- Sinks a round 1 L glass flask into the flat top of an instrument, so that it stands steady and its drips stay out of the case.
- Flask: 101 mm across, 218 mm tall, 1.6 kg full.
- The top is sheet with a 111 mm round hole. The well must lift out for cleaning without tools.
- Below the top's surface a moving motor passes at 60 mm.
- The flask should sink about 50 mm.
- Contents: water, sometimes with a little acid or solvent.
- Quantity: 400 a year.

The well is a plain round cup with a rim, and it simply hangs in the hole. Spinning suits that: a round blank over one turned former, with no seam to leak and no press tool to pay for at 400 a year. Soft 1050 aluminium spins easily; tumbling and paint finish it.

Inside it is 104 mm across, so the flask has 1.5 mm all round: easy to drop in, too close to tip. The floor lies 50 mm below the top's surface, and with 1.5 mm of metal the cup ends 8.5 mm above the moving motor.

The outside is 107 mm, 2 mm clear of the hole all round, and the 124 mm rim covers the gap by 6.5 mm. Rounded corners at floor and rim let the metal flow and wipe clean. With the flask in place it holds about 24 mL, enough for drips but not for a broken flask.

Lifted out, the well leaves a 111 mm hole, wide enough for a hand, and the motor 60 mm below may still be moving. The top's designer is therefore asked for two roller switches under the sheet, for 24 V and 10 A, in series with the door's interlock, through which the motor and the drives that carry it are fed. Either one cuts that supply, so one that sticks does no harm, and on opposite sides of the cup they can't both be pressed by a wrist.

The rollers rest on the cup's wall 20 mm below the top's surface, and must keep the switches closed wherever the cup stands in its 4 mm of play. The cup's underside passes them when it has risen 31.5 mm; the supply must be off before 45 mm. Up to there the cup's straight wall still fills the hole to within 4 mm, too narrow for a finger; above that its rounded bottom opens the gap. The cup needs no tab or magnet for this, and being round it works whichever way it is put back. The model's top doesn't have these switches yet, and without them the well isn't safe to use.

CAD program (CadQuery, mm):

```python
"""Bottle well. A spill cup that sinks the wash bottle into the top"""

import cadquery as cq

SHEET = 1.5

WELL_D = 104
WELL_DEPTH = 50
FLOOR_R = 5  # inside the cup
LIP_R = 2  # under the rim

r, z = WELL_D / 2 + SHEET, -WELL_DEPTH - SHEET
result = (
    cq.Workplane("XZ")
    # inside, from the floor up to the rim
    .moveTo(0, -WELL_DEPTH)
    .lineTo(WELL_D / 2 - FLOOR_R, -WELL_DEPTH)
    .tangentArcPoint((WELL_D / 2, -WELL_DEPTH + FLOOR_R), relative=False)
    .lineTo(WELL_D / 2, -LIP_R)
    .tangentArcPoint((r + LIP_R, SHEET), relative=False)
    .lineTo(WELL_D / 2 + 10, SHEET)
    # outside, back down to the underside
    .lineTo(WELL_D / 2 + 10, 0)
    .lineTo(r + LIP_R, 0)
    .tangentArcPoint((r, -LIP_R), relative=False)
    .lineTo(r, -WELL_DEPTH + FLOOR_R)
    .tangentArcPoint((WELL_D / 2 - FLOOR_R, z), relative=False)
    .lineTo(0, z)
    .close()
    .revolve(360, (0, 0, 0), (0, 1, 0))
)
```
